This is the wheel of a survey boat's waterjet pump. It has to move 280 litres of seawater a second at 3,500 rpm on 396 Nm, and feed a stator that takes out the swirl. Seen from behind, it turns clockwise. It slides onto a 40 mm shaft against a 55 mm shoulder and is held by an M30 nut 114 mm behind that; a 12 x 8 x 80 mm key lies from 16 to 96 mm behind the shoulder. Around it is a stainless ring with a 212.6 mm bore, and right behind it a fixed hub of 94 mm diameter. Sand and weed come through. Volume is ten a year.

With a 90 mm hub, to meet the fixed one behind, and 212 mm tips, the water passes 0.0289 m² at 9.7 m/s. At 58.3 turns a second, a 200 mm pitch at the leading edge advances 11.7 m/s, so the blades bite. The pitch rises to 430 mm at the trailing edge, which adds the pressure gradually.

Three blades wrap 96° each. Seen along the axis they don't hide one another, so every face can be reached for dressing and weed finds a way through.

Milling would start from 32 kg of bar for a 6 kg wheel. Investment casting in stainless 316 gives the twisted blades directly, and stands sand better than aluminium. The edges are blunted to about 1.7 mm at the tips and 4 mm at the hub, so that they fill. Then the tips are turned for 0.3 mm of gap, the hub is bored to 40 mm, and the keyway is broached from end to end.

CAD program (CadQuery, mm):

```python
"""Impeller. z runs aft, from 6 mm behind the shaft's shoulder."""

import math
import cadquery as cq

IMPELLER_D = 212
HUB_D, BLADES, BLADE_WRAP, BLADE_U, BLADE_W = 90, 3, 96, 21, 15
BLADE_PITCHES = (200, 430)  # at the leading and the trailing edge: 280 l/s at 3500 rpm, which leave the jet's nozzle at 28 m/s, for 24 knots
NOSE_U = -6
HUB_END_U = 108
SIDES = (-1, 1)

BLADE_EDGE = 1.7
KEYS = {"Impeller key": (12, 8, 80, 40, 50)}  # DIN 6885: width, height, length, shaft, middle


def keyway_top(name):
    _, height, _, shaft, _ = KEYS[name]
    return shaft / 2 + height / 2 - 0.7


def keyway(name, z0, z1):
    width = KEYS[name][0]
    return (
        cq.Workplane("XY", origin=(0, 0, z0))
        .box(keyway_top(name), width, z1 - z0, centered=(False, True, False))
    )


def blade_stations(count=8):
    """Turn and height along a blade, whose pitch rises evenly."""
    lead, trail = BLADE_PITCHES
    return [(BLADE_WRAP * t, BLADE_U + (lead + (trail - lead) * t / 2) * t * BLADE_WRAP / 360) for t in (k / count for k in range(count + 1))]


def spoke(turn, z, root, tip, width):
    """A blade's section, square to the axis."""
    points = [(root, -width / 2, 0), (tip, -width / 2, 0), (tip, width / 2, 0), (root, width / 2, 0)]
    wire = cq.Wire.makePolygon([cq.Vector(*p) for p in points], close=True)
    return wire.moved(cq.Location(cq.Vector(0, 0, z), cq.Vector(0, 0, 1), turn))


def impeller_blank():
    root, tip, stations = HUB_D / 2 - 12, IMPELLER_D / 2 + 4, blade_stations()
    blade = cq.Workplane(obj=cq.Solid.makeLoft([spoke(turn, z, root, tip, BLADE_W) for turn, z in stations]))
    for s, (turn, z), pitch in zip(SIDES, (stations[0], stations[-1]), BLADE_PITCHES):
        # blunts the leading and the trailing edge
        blade = blade.cut(
            cq.Workplane("XY")
            .box(2 * tip, BLADE_W, BLADE_W)
            .translate((tip / 2, s * (BLADE_W - BLADE_EDGE * math.pi * IMPELLER_D / pitch), z))
            .rotate((0, 0, 0), (0, 0, 1), turn)
        )

    impeller = (
        cq.Workplane("XZ")
        .polyline([(0, NOSE_U), (31, NOSE_U), (31, NOSE_U + 10), (HUB_D / 2, BLADE_U - 2), (HUB_D / 2, HUB_END_U), (0, HUB_END_U)])
        .close()
        .revolve(360, (0, 0, 0), (0, 1, 0))
    )
    for k in range(BLADES):
        impeller = impeller.union(blade.rotate((0, 0, 0), (0, 0, 1), 360 / BLADES * k))

    envelope = cq.Workplane("XY").circle(IMPELLER_D / 2).extrude(2 * HUB_END_U, both=True)
    bore = cq.Workplane("XY").circle(KEYS["Impeller key"][3] / 2).extrude(2 * HUB_END_U, both=True)
    return impeller.intersect(envelope).cut(bore)


result = impeller_blank().cut(keyway("Impeller key", NOSE_U, HUB_END_U))
```
